Bolted behind a server tray's end wall, with its axis 15 mm above the floor, this housing holds a floating coolant connector. Inside, from its front face at z = 0, a retaining ring for a 27 bore (groove 28 x 1.3) has its rear face at z = 2.5; behind it come a 1 mm washer, a sliding cup 26.85 across whose rear is at z = 10.5 and which must stop after 3 mm of travel, and a spring of 24 outside diameter, 16.5 long at rest, pushing with 110 to 139 N, while a 16 mm shank passes out at the rear and moves 1 mm any way. Four M3 screws come through the wall at (±13, ±11), and a cold plate's frame stands inboard, its R8 corner bounded by x = 13 and z = 27; 40,000 a year, for left and right.

A short length of aluminium extrusion, 34 x 30 mm, is sawn off at 28.5. Its half height of 15 puts the axis right when it stands on the floor. All inner steps open to the front, so one setting bores them in line.

The 27 bore runs to z = 13.5, where its shoulder stops the cup after 3 mm. A 24.8 pocket takes the spring to z = 27. The remaining 1.5 mm floor has an 18.5 hole, 0.25 clear of the shank at full float.

The M3 threads are 6 deep, with 1.5 mm of metal between them and the ring's groove.

Behind z = 15 the block narrows to 28. At full width its rear corner would cut 0.4 into the frame's rounded corner; narrowed, it clears by 1.5. Both sides are cut alike, so one block serves left and right. The block is nickel plated and has two blind 2.5 mm holes in one flat side.

The model, in FreeCAD:

```python
"""Float block. Here z runs from the connector's tip, so the front face, z = 0 in the brief, stands at z = 41; -y is up."""

import FreeCAD as App
import Part
from FreeCAD import Vector

M3 = 3
FLOAT_SPRING = (2.3, 24, 2.5, 28, 16.5)
BLOCK_Z, BLOCK_FRONT, BLOCK_REAR, BLOCK_H, BLOCK_BORE = (41, 56, 69.5), 34, 28, 30, 27
BLOCK_HOLES, BLOCK_THREAD_L = [(x, y) for x in (-13, 13) for y in (-11, 11)], 6  # M3, for the tray's rear wall
BLOCK_PINS, PIN_HOLE = [(-9.5, 62), (9.5, 62)], (2.5, 3)
RING_Z, RING_T, RING_PLAY, RING_GROOVE, WASHER_T = 42.4, 1.1, 0.2, 28, 1
FLOAT = 1
OVERTRAVEL = 3
SHANK_D = 16
FLANGE_LAND = 1.2
SPONGE_T = 3
END_PLAY = 0.1
CUP_T = 1.4


def rod(d, z0, z1, x=0, y=0):
    return Part.makeCylinder(d / 2, z1 - z0, Vector(x, y, z0))


def drilled(d, depth, start, axis):
    """A blind hole from start, depth deep along the axis, and the drill's point beyond."""
    hole = Part.makeCylinder(d / 2, depth, start, axis)
    point = Part.makeCone(d / 2, 0, 0.3 * d, start + axis * depth, axis)
    return hole.fuse(point)


WASHER_Z = RING_Z + RING_T
FLANGE_FRONT = WASHER_Z + WASHER_T
SPONGE_Z = (FLANGE_FRONT + FLANGE_LAND, FLANGE_FRONT + FLANGE_LAND + SPONGE_T + END_PLAY)
FLANGE_REAR = SPONGE_Z[1] + FLANGE_LAND
TAIL_HOLE = SHANK_D + 2 * FLOAT + 0.5
CUP_REAR = FLANGE_REAR + END_PLAY + CUP_T
BLOCK_FLOOR = CUP_REAR + FLOAT_SPRING[4]
STOP_Z = CUP_REAR + OVERTRAVEL
SPRING_POCKET = FLOAT_SPRING[1] + 0.8


def block_section(width, z0, z1):
    corner = 1.5
    box = Part.makeBox(width, BLOCK_H, z1 - z0, Vector(-width / 2, -BLOCK_H / 2, z0))
    upright = [e for e in box.Edges if abs(e.tangentAt(e.FirstParameter).z) > 0.9]
    return box.makeChamfer(corner, upright)


front, step, rear = BLOCK_Z
block = block_section(BLOCK_FRONT, front, step).fuse(block_section(BLOCK_REAR, step, rear))
block = block.cut(rod(BLOCK_BORE, front, STOP_Z))
block = block.cut(rod(SPRING_POCKET, front, BLOCK_FLOOR))
block = block.cut(rod(TAIL_HOLE, front, rear))
block = block.cut(rod(RING_GROOVE, RING_Z - RING_PLAY, RING_Z + RING_T))
for x, y in BLOCK_HOLES:
    block = block.cut(rod(M3, front, front + BLOCK_THREAD_L, x, y))
    block = block.cut(drilled(2.5, BLOCK_THREAD_L + 2, Vector(x, y, front), Vector(0, 0, 1)))
for x, z in BLOCK_PINS:
    block = block.cut(drilled(PIN_HOLE[0], PIN_HOLE[1], Vector(x, -BLOCK_H / 2, z), Vector(0, 1, 0)))

result = block.removeSplitter()
Part.show(result)
```
